- One of a pair that keeps a plate square to a pusher while a central knob draws the two together.
- Datum: the plate's face towards the pusher.
- Plate: 2.5 mm thick, with a 3 mm hole; the pin must stay in it for good and not stand out behind.
- Pusher: a reamed 4 mm bore, 13 mm deep, in line with the hole.
- The gap between plate and pusher varies from 0 to 5 mm.
- The pair stands 75 mm apart in both pieces, with ordinary drilling tolerances.
- Knob torque of up to 0.8 N m tries to turn the plate.
- Ethanol wipes; 1,600 a year.

With two pins in two bores, any error in spacing makes them bind. The body is therefore 3.8 mm, with 0.2 mm of play in the bore. That lets the plate turn only slightly.

At zero gap the whole 12 mm body lies in the 13 mm of reamed bore; at 5 mm it is still 7 mm deep. The torque puts 800 / 75 = 11 N on each pin, which is little for this size.

The other end is turned down to 3.04 mm, a 0.04 mm press in the plate, and is 2.5 mm long so that it ends flush. The step between the two diameters sets the depth. Small chamfers lead both ends in.

Stainless 303 suits turning and the ethanol, and no finish is needed.

The part in OpenSCAD (millimetres):

```openscad
// Guide pin.

$fn = 96;

TIGHT = 0.04;
PIN_D = 4;
PIN_PLAY = 0.2;
PIN_END_D = 3;
PIN_L = 12;
PLATE_T = 2.5;

r = (PIN_D - PIN_PLAY) / 2;
end = (PIN_END_D + TIGHT) / 2;

// A piece revolved about z from (radius, z) corners.
module turned(profile) {
    rotate_extrude()
        polygon(profile);
}

turned([
    [0, -PIN_L],
    [r - 0.4, -PIN_L],
    [r, 0.4 - PIN_L],
    [r, 0],
    [end, 0],
    [end, PLATE_T - 0.2],
    [end - 0.2, PLATE_T],
    [0, PLATE_T]
]);
```
